Each tooth of a small linear motor carries a coil of 120 turns of 0.5 mm wire. This part carries the winding and insulates it from the tooth.

- The steel tooth is 8 × 20 mm with sharp edges, and stands 6.5 mm above the floor.
- The floor already has 0.25 mm of insulation. Nothing may rise above the tooth.
- The finished coil may measure 20 × 32 mm outside.
- The coil is wound on this part away from the motor, then slipped over the tooth and centred by it.
- It works at 48 V and up to 70 °C, and is finally cast in epoxy.
- Yearly need: 1,440.

Winding space decides this part. I make it a plain sleeve of aramid paper, wound and bonded on the coil's mandrel, with a wall of only 0.25 mm.

Inside it is 8.2 × 20.2 mm, so it slips over the tooth with 0.1 mm a side and centres the coil. Outside it is 8.7 × 20.7 mm. That leaves (20 - 8.7)/2 = 5.65 mm for the winding, by 6.25 mm of height: 35 mm². The copper of 120 turns takes 23.6 mm², or 67% of it. A moulded wall of 0.8 mm would raise that to 74%, before any flanges.

The sleeve has no flanges. The floor is already insulated. Cheeks on the mandrel hold the turns while they are wound. The final casting comes too late to keep them together on the way to the tooth, so they are brushed with epoxy as they go on, and it cures before the coil leaves the mandrel. Its height of 6.25 mm fills the space from the floor's insulation to the top of the tooth.

CAD program (CadQuery, mm):

```python
"""Coil former. The coil is wound on it, and it centres the coil on its core, the steel tooth.
Origin in the tooth's middle, on top of the floor's insulation: 0.25 mm above the floor."""

import cadquery as cq

CORE_L, CORE_W, CORE_H = 8, 20, 7
CORE_SEAT_DEPTH = 0.5
PAPER_T, PAPER_PLAY, FORMER_R = 0.25, 0.1, 0.3  # aramid paper keeps the winding off the tooth and the floor
COIL_H = CORE_H - CORE_SEAT_DEPTH - PAPER_T


def round_core(out):
    """A block as high as the coil, its outline so far outside the paper's fit on a core."""
    return (
        cq.Workplane("XY")
        .rect(CORE_L + 2 * (PAPER_PLAY + out), CORE_W + 2 * (PAPER_PLAY + out))
        .extrude(COIL_H)
        .edges("|Z")
        .fillet(FORMER_R + out)
    )


result = round_core(PAPER_T).cut(round_core(0))
```
